An ultrasonic sensor has to look out through the side of a robot's plastic body. Your part frames it, holds it and hides the edge of the opening.

The opening is 28.4 × 14.4 mm with R4.7 corners. It lies half in an upper and half in a lower shell, which close on each other at its mid-height. Both walls are 2.5 mm thick and slightly curved. Datum: the middle of the opening, on the outer skin.

The sensor has two round transducers, 10 mm across, 7 mm either side of the middle. They stand 5.4 mm proud of a board 28 mm wide and 15 mm high, which comes from inside. They should not stick out, where they would be knocked.

No tool should be needed to fit the part to the body. Four go on each robot, 6,000 a year, for indoor use.

Since the shells close at the opening's middle, a groove all round can take both walls: the bezel drops into the lower half and the upper shell traps it. The neck in the groove is 28 × 14 mm, 0.2 mm clear all round. The groove is 3.1 mm wide for a 2.5 mm wall, and the spare 0.6 mm takes up the body's curve.

The rims are 31 × 17 mm and cover the gap. The front one stands only 1 mm proud; the back one is 1.5 mm thick. That makes 5.6 mm in all, so the transducers end 0.2 mm behind the front face. Their holes are 10.3 mm at the front and taper slightly. The board is glued to the back.

It is moulded in ABS, with two slides to form the groove. Two 2.6 mm holes from behind, above and below the middle, core out the lumps between the transducers, which would otherwise sink as they cool.

CAD program (CadQuery, mm):

```python
"""Ranger bezel."""

import cadquery as cq

DRAFT = 1
BEZEL_W = 28
RANGER_H = 14
BEZEL_RIM = 1.5
BEZEL_FACE = 1
BEZEL_BACK = 1.5
RANGER_GROOVE = 3.1
TRANSDUCER_D = 10
TRANSDUCER_X = 7


def grown(size, by):
    return size[0] + 2 * by, size[1] + 2 * by, size[2] + by


def pad(size, z0, z1, draft=0):
    """A pad of size (width, length, corner radius) at z0, that narrows toward z1 by the draft."""
    width, length, radius = size
    plan = cq.Sketch().rect(width, length).vertices().fillet(radius)
    return cq.Workplane("XY", origin=(0, 0, z0)).placeSketch(plan).extrude(z1 - z0, taper=draft)


def mirrored(points):
    return points + [(-x, y) for x, y in points]


def bezel_size(height):
    return BEZEL_W, height, height / 2 - 2.5


def bezel(height, groove):
    """A frame whose groove takes the walls of the top and lower shells; z = 0 is the skin."""
    neck = bezel_size(height)
    rim = grown(neck, BEZEL_RIM)
    return (
        pad(rim, 0, BEZEL_FACE, DRAFT)
        .union(pad(neck, -groove, 0))
        .union(pad(rim, -groove - BEZEL_BACK, -groove, DRAFT))
    )


TRANSDUCERS, BEZEL_CORES = mirrored([(TRANSDUCER_X, 0)]), [(0, -4.3), (0, 4.3)]


def make_ranger_bezel():
    back = -RANGER_GROOVE - BEZEL_BACK
    return (
        bezel(RANGER_H, RANGER_GROOVE)
        .copyWorkplane(cq.Workplane("XY", origin=(0, 0, BEZEL_FACE)))
        .pushPoints(TRANSDUCERS)
        .circle((TRANSDUCER_D + 0.3) / 2)
        .cutBlind(back - BEZEL_FACE, taper=DRAFT)
        .copyWorkplane(cq.Workplane("XY", origin=(0, 0, back)))
        .pushPoints(BEZEL_CORES)
        .circle(2.6 / 2)
        .cutBlind(-0.5 - back, taper=DRAFT)
    )


result = make_ranger_bezel()
```
